A cross pin links the push rod of an underwater gripper to both jaws. Heights are from the rod's axis.

- Fork on the rod: two cheeks, from 9.85 to 11.9 mm above and below, bored 6.
- Two sliding blocks, bored 6 and 6.4 thick, centred 3.3 mm above and below. They turn on the pin.
- Two guide links, bored 6 and 3 thick, fill the space between blocks and cheeks.
- The rod pulls with up to 1,220 N, half to each block. Nothing pushes along the pin.
- Its ends travel in slots 11.4 mm wide.
- Always wet, in seawater. An owner must be able to take it out from one side with hand tools, on a boat.
- 1,000 pieces a year.

Bending governs. Each block's 610 N acts 7.6 mm from the middle of its cheek: 610 × 7.6 = 4.6 N·m. On a 5.96 mm shank that is about 223 MPa, a little more with the blocks' side thrust. Annealed 316 yields near 205 MPa and would bend, so the pin is turned from cold-drawn 316 with at least 400 MPa proof.

The shank is 0.04 under the 6 mm bores, so it slides in by hand. With no load along it, a head 0.8 mm high is enough on one end, and a groove for a 4 mm E-clip on the other. The groove lies outside the cheeks, away from the bending. The 24.0 mm grip leaves 0.2 mm of end play over the 23.8 mm fork.

Head and clip, 7.4 and 9 mm across, both pass along the 11.4 mm slots. A chamfered end finds its way through the stack.

The part in FreeCAD (millimetres):

```python
"""Drive pin, drawn along X from the underside of its head. In place, x = 0 lies 11.9 above the rod's axis and +X points down."""

import FreeCAD as App
import Part
from FreeCAD import Vector

LEAD_IN = 0.5
SLIP = 0.04  # taken off a shaft that slides into its seat
DRIVE_PIN_D = 6
CLEVIS_Z = 11.9
DRIVE_PIN = (DRIVE_PIN_D - SLIP, 2 * CLEVIS_Z + 0.2, 7.4, 0.8, 4, 0.7)
CLIP_PLAY, PIN_END = 0.05, 2


def face(points):
    """A flat face through the points."""
    corners = [Vector(x, y, 0) for x, y in points]
    return Part.Face(Part.makePolygon(corners + corners[:1]))


def half_section(steps):
    """The half section of a round piece, from (x, diameter) pairs."""
    return face([(x, d / 2) for x, d in steps])


def clip_pin(d, grip, head_d, head_h, groove_d, clip_t):
    land, end = grip + clip_t + CLIP_PLAY, grip + PIN_END
    section = half_section([(-head_h, 0), (-head_h, head_d), (0, head_d), (0, d), (grip, d), (grip, groove_d), (land, groove_d), (land, d),
                            (end - LEAD_IN, d), (end, d - 2 * LEAD_IN), (end, 0)])
    return section.revolve(Vector(0, 0, 0), Vector(1, 0, 0), 360)


result = clip_pin(*DRIVE_PIN)
Part.show(result)
```
